A robot's shoulder is relieved by compression springs in a swinging can. Design the can's body. Measure along it from the trunnion axis, forward toward the rod.

- Springs and piston are 232 mm across. At rest the piston's back is at −240 mm, and a nut and rod end, 42 mm across corners, reach back to −264 mm.
- The springs push on a lid with 11 to 23 kN. It seats at +165 mm, with a 250 mm spigot 5 mm long and twelve M8 screws on a 266 mm circle.
- The can swings between two ears 312 mm apart, on 50 mm pins that reach 20 mm inside them. Each pin runs in a bush of 55 mm outside diameter, 20 mm long.
- The nut must be reachable from behind. A cover closes that end, with two M6 screws on a 128 mm circle.
- Workshop air with coolant mist. Sixty a year.

A pot with two side bosses is a natural casting, and 60 a year justify a pattern and one core. Ductile iron takes the repeated spring load and the pull at the bosses.

The bore is 244 mm, 6 mm clear of the springs all round. The wall is 14 mm thick for sound casting, since the pull of 23 kN gives only 23,000 / (π × 258 × 14) = 2 MPa.

At the rear, a wall about 20 mm thick has a 100 mm opening. The nut stands in it, which keeps the can short and leaves room for a socket. The front grows to a 286 mm flange for the lid's screws.

The bosses widen toward the body and are faced to 311 mm overall, 0.5 mm from each ear. But the ears' inner faces are drawn as cast. A sand-cast gap of this size can be 2 mm out, and at 310 mm the can would be 1 mm too wide to go in. So the designer of the turret, which carries the ears, is asked to give their inner faces 4 mm of stock and to mill them to 312 mm. Neither part is to be made until the turret's drawing shows this. Their blind bores hold the bushes. Less the 0.5 mm gap and its own 1.5 mm chamfer, each pin rests on 18 mm of its bush, which bears 11,500 / (50 × 18) = 12.8 MPa. The ends are turned and the boss bores milled after casting.

The model, in CadQuery:

```python
"""Balancer can."""

import math
import cadquery as cq

PITCH = {6: 1, 8: 1.25}
TAP_DRILL = {6: 5, 8: 6.8}
STOCK = 4  # left on castings where they are machined
LEAD_IN = 1
EAR_GAP = 312
CAN_D, CAN_BORE, CAN_REAR, CAN_FRONT = 272, 244, -268, 165
CAN_PROFILE = [(0, CAN_REAR - STOCK), (168, CAN_REAR - STOCK), (171, CAN_REAR + 3), (CAN_D, CAN_REAR + 6), (CAN_D, 105), (286, 122), (286, CAN_FRONT + STOCK), (0, CAN_FRONT + STOCK)]
CAN_ROOM = [(0, CAN_REAR - STOCK), (100, CAN_REAR - STOCK), (100, CAN_REAR + 20), (CAN_BORE, CAN_REAR + 22), (CAN_BORE, CAN_FRONT + STOCK), (0, CAN_FRONT + STOCK)]
BUSH_D, BUSH_WIDTH = 55, 20
LID_SPIGOT = 250
CAN_BOSS = EAR_GAP / 2 - 0.5


def turned(profile):
    """Revolves (diameter, z) corners around Z."""
    return cq.Workplane("XZ").polyline([(d / 2, z) for d, z in profile]).close().revolve(360, (0, 0, 0), (0, 1, 0))


def turned_across(profile):
    """Revolves (diameter, x) corners around X, on both sides of the can."""
    side = cq.Workplane("XY").polyline([(x, d / 2) for d, x in profile]).close().revolve(360, (0, 0, 0), (1, 0, 0))
    return side.union(side.mirror("YZ"))


def rim(z):
    """Picks the circle around Z at a height."""
    return cq.selectors.NearestToPointSelector((0, 0, z))


def tapped(size, length, grip):
    """The hole that a screw goes into, downward from the origin."""
    thread = math.ceil(length - grip + 1.5 * PITCH[size])
    depth = thread + math.ceil(3 * PITCH[size])
    d = TAP_DRILL[size]
    point = d / 2 / math.tan(math.radians(59))
    return turned([(0, 0), (size, 0), (size, -thread), (d, -thread), (d, -depth), (0, -depth - point)]).val()


# casting
body = (
    turned(CAN_PROFILE)
    .edges(rim(CAN_REAR + 6)).fillet(32)
    .edges(rim(105)).fillet(20)
    .edges(rim(122)).fillet(10)
)
bosses = turned_across([(0, CAN_BOSS - 46), (128, CAN_BOSS - 46), (92, CAN_BOSS + STOCK), (0, CAN_BOSS + STOCK)])
room = turned(CAN_ROOM).edges(rim(CAN_REAR + 22)).fillet(16)
blank = body.union(bosses).cut(room)

# machined seats
cover_seat = cq.Workplane("XY", origin=(0, 0, CAN_REAR)).circle(186 / 2).extrude(-(STOCK + 1))
lid_seat = turned([
    (0, CAN_FRONT - 6),
    (LID_SPIGOT, CAN_FRONT - 6),
    (LID_SPIGOT, CAN_FRONT - LEAD_IN),
    (LID_SPIGOT + 2 * LEAD_IN, CAN_FRONT),
    (296, CAN_FRONT),
    (296, CAN_FRONT + STOCK + 1),
    (0, CAN_FRONT + STOCK + 1),
])
bush_seats = turned_across([
    (0, CAN_BOSS - BUSH_WIDTH - 1),
    (BUSH_D, CAN_BOSS - BUSH_WIDTH - 1),
    (BUSH_D, CAN_BOSS - LEAD_IN),
    (BUSH_D + 2 * LEAD_IN, CAN_BOSS),
    (104, CAN_BOSS),
    (104, CAN_BOSS + STOCK + 1),
    (0, CAN_BOSS + STOCK + 1),
])

# tapped holes
lid_hole = tapped(8, 30, 14)
lid_holes = (
    cq.Workplane("XY", origin=(0, 0, CAN_FRONT))
    .polarArray(266 / 2, 15, 360, 12)
    .eachpoint(lambda loc: lid_hole.moved(loc), True)
)
cover_hole = tapped(6, 16, 4)
cover_holes = (
    cq.Workplane(cq.Plane((0, 0, CAN_REAR), (1, 0, 0), (0, 0, -1)))
    .pushPoints([(128 / 2, 0), (-128 / 2, 0)])
    .eachpoint(lambda loc: cover_hole.moved(loc), True)
)

result = (
    blank
    .cut(cover_seat)
    .cut(lid_seat)
    .cut(bush_seats)
    .cut(lid_holes)
    .cut(cover_holes)
)
```
